A small toy aircraft holds its height with an air pressure sensor, and gusts from its own propellers upset the reading. Design something that calms the air over the sensor but still lets slow pressure changes through. It should keep light off too.

The sensor is a box 2.5 mm long, 2 mm wide and 0.95 mm high on a flat circuit board. Its 0.3 mm port is in the top face, 0.6 mm from the centre along the length. There is 5 mm of free height above it before an aerial wire. Your piece is carried by the sensor alone, sees no load beyond knocks, and is placed by hand. We need 200,000 a year for next to nothing.

Open-cell foam does this job: air seeps through it, but a gust loses its force, and black foam stops light. The piece is a 4 x 4 mm square, 2 mm thick, with 0.5 mm corners, die cut from strip.

It overhangs the sensor by 0.75 mm at the ends and 1 mm at the sides, so a little error in hand placing still leaves the port covered. At 2 mm it leaves 3 mm free below the aerial.

Glue over the port would seal it. The strip therefore has adhesive along one edge only, in a band 1.7 mm wide, and the dry side goes over the port. Glue on a full half, 2 mm, would end only 0.45 mm from the port's edge, so a piece placed 0.75 mm too far that way would seal the port, though the overhang still covers the sensor. The 1.7 mm band ends 0.75 mm from the port's edge, so with that error the glue just reaches the port but doesn't cover it. With the same error the other way, the glue still grips the last 0.2 mm of the sensor's top, which is enough for about a milligram of foam. The square outline doesn't show which half is dry, so whoever places it must look underneath.

CAD program (CadQuery, mm):

```python
"""Barometer foam."""

import cadquery as cq

FOAM_W, FOAM_T, FOAM_CORNER = 4, 2, 0.5  # adhesive in a band 1.7 wide along the +X edge only; the dry -X side goes over the port

result = (
    cq.Workplane("XY")
    .box(FOAM_W, FOAM_W, FOAM_T, centered=(True, True, False))
    .edges("|Z")
    .fillet(FOAM_CORNER)
)
```
